- Connects a contactor to a fuse block in a 48 V robot, side by side with a second link at other potential.
- Studs: M6, 13 mm long, 55 mm apart, with both seats at the same height.
- The neighbouring pair of studs stands 22 mm to the side.
- A moulded rib begins 7.5 mm from the centre of one stud, on the side away from the other pair.
- On one stud a 2.5 mm cable lug lies on top of the link, under a lock nut up to 8 mm high.
- Current: up to 80 A, the main fuse's rating.
- Stud positions can be off by a few tenths of a millimetre.
- Damp air, vibration from driving.
- 300 a year.

Over 55 mm a stiff strip is simpler than a cable with two lugs, and it can't swing toward the next pole. I cut it from 2 mm copper sheet by laser, deburr it and tin it against damp.

At 14 mm wide it has 28 mm², so 80 A means 2.9 A/mm² and about 0.2 W of heat. The width also suits the neighbours: 8 mm of air remains between two links, and 0.5 mm to the moulded rib. The ends are round about the studs.

The 6.6 mm holes let the link settle when the studs are up to 0.6 mm off pitch. Link, lug and nut together take up to 12.5 mm of the 13 mm stud, so the nut is fully engaged.

CAD program (FreeCAD, mm):

```python
"""Bus link. 28 mm2 of copper for 80 A. A sleeve covers it, and a cap each stud; both are left out"""

import FreeCAD as App
import Part
from FreeCAD import Vector

CLEAR = {3: 3.4, 4: 4.5, 5: 5.5, 6: 6.6, 8: 9, 10: 11}
FUSE_AT = (0, 226)
CONTACTOR_AT = (0, 281)
STUD_D = 6
LINK = (14, 2)
LINK_L = CONTACTOR_AT[1] - FUSE_AT[1]


def circles(d, spots, h):
    return [Part.makeCylinder(d / 2, h, Vector(x, y, 0)) for x, y in spots]


r = LINK[0] / 2
y = LINK_L / 2
outline = Part.Wire([
    Part.LineSegment(Vector(r, -y, 0), Vector(r, y, 0)).toShape(),
    Part.Arc(Vector(r, y, 0), Vector(0, y + r, 0), Vector(-r, y, 0)).toShape(),
    Part.LineSegment(Vector(-r, y, 0), Vector(-r, -y, 0)).toShape(),
    Part.Arc(Vector(-r, -y, 0), Vector(0, -y - r, 0), Vector(r, -y, 0)).toShape(),
])
link = Part.Face(outline).extrude(Vector(0, 0, LINK[1]))
link = link.cut(circles(CLEAR[STUD_D], [(0, y) for y in (-LINK_L / 2, LINK_L / 2)], LINK[1]))

result = link
Part.show(result)
```
